An exercise cycle stands on two cross members, one at the rear and one at the front, both made to this one design. 8,000 are needed a year. Positions are from the member's mid-length.

- The frame's foot plate rests on top. It is flat, then curls down over one long edge with a 20 mm inside radius, whose centre is 40 mm from the bolt line. It has two 9 mm holes at ±35 mm on that line.
- The frame must come off with a spanner worked from above only.
- Levelling feet with M8 studs enter from below at ±200 mm. Each is screwed into a steel bar welded underneath.
- Worst load: 1,300 N up at one foot, when the rider stands on a pedal.
- The cycle may take up 600 mm of floor across.
- Wet mopping and sweat.

The plate's curl asks for a 40 mm high member with round edges, so I take the stock flat oval tube 120 x 40 x 2 in S235. Its second edge mirrors the first about the bolt line.

The 1,300 N at a foot works 165 mm outside the nearest bolt: 215 N m. Over the 7,000 mm³ left beside the bolt's holes, that is about 31 MPa.

To tighten from above only, the bolts must not turn. Carriage bolts enter from below, and 8.5 mm square holes hold their necks. A hollow tube would crush under the nuts, so the top wall has 16.5 mm holes. Steel sleeves 16 mm across drop through them, stand on the bottom wall and carry the clamp.

Two 9 mm holes in the underside clear the studs of the feet. The tube is sawn to 496 mm, which leaves 2 mm at each end for a welded cap. Round holes are drilled in a jig, then the two squares are cut. After welding, the whole is powder coated.

The model, in FreeCAD:

```python
"""Stabilizer."""

import FreeCAD as App
import Part
from FreeCAD import Vector

BIG = (120, 40, 2)
STAB_LENGTH = 500
END_T = 2
FOOT_Y = 200
STAB_R = BIG[1] / 2
BOLT_Y, BOLT_HOLE, BOLT_SQUARE = 35, 9, 8.5
BOLT_SLEEVE = (16, 2)

width, depth, wall = BIG
half_length = STAB_LENGTH / 2 - END_T


def slot(length, diameter):
    """Solid with a slot profile, centred on the origin and running along Z."""
    r = diameter / 2
    x = length / 2 - r
    z = -half_length
    edges = [
        Part.LineSegment(Vector(-x, -r, z), Vector(x, -r, z)).toShape(),
        Part.Arc(Vector(x, -r, z), Vector(x + r, 0, z), Vector(x, r, z)).toShape(),
        Part.LineSegment(Vector(x, r, z), Vector(-x, r, z)).toShape(),
        Part.Arc(Vector(-x, r, z), Vector(-x - r, 0, z), Vector(-x, -r, z)).toShape(),
    ]
    return Part.Face(Part.Wire(edges)).extrude(Vector(0, 0, 2 * half_length))


stabilizer = slot(width, depth).cut(slot(width - 2 * wall, depth - 2 * wall))

for z in (-BOLT_Y, BOLT_Y):
    stabilizer = stabilizer.cut(
        Part.makeCylinder((BOLT_SLEEVE[0] + 0.5) / 2, 5, Vector(0, STAB_R, z), Vector(0, -1, 0))
    )
for z in (-FOOT_Y, FOOT_Y):
    stabilizer = stabilizer.cut(
        Part.makeCylinder(BOLT_HOLE / 2, 5, Vector(0, -STAB_R, z), Vector(0, 1, 0))
    )
for z in (-BOLT_Y, BOLT_Y):
    stabilizer = stabilizer.cut(
        Part.makeBox(
            BOLT_SQUARE,
            1.5 * wall,  # takes the neck of a DIN 603 M8
            BOLT_SQUARE,
            Vector(-BOLT_SQUARE / 2, -STAB_R, z - BOLT_SQUARE / 2),
        )
    )

result = stabilizer
Part.show(result)
```
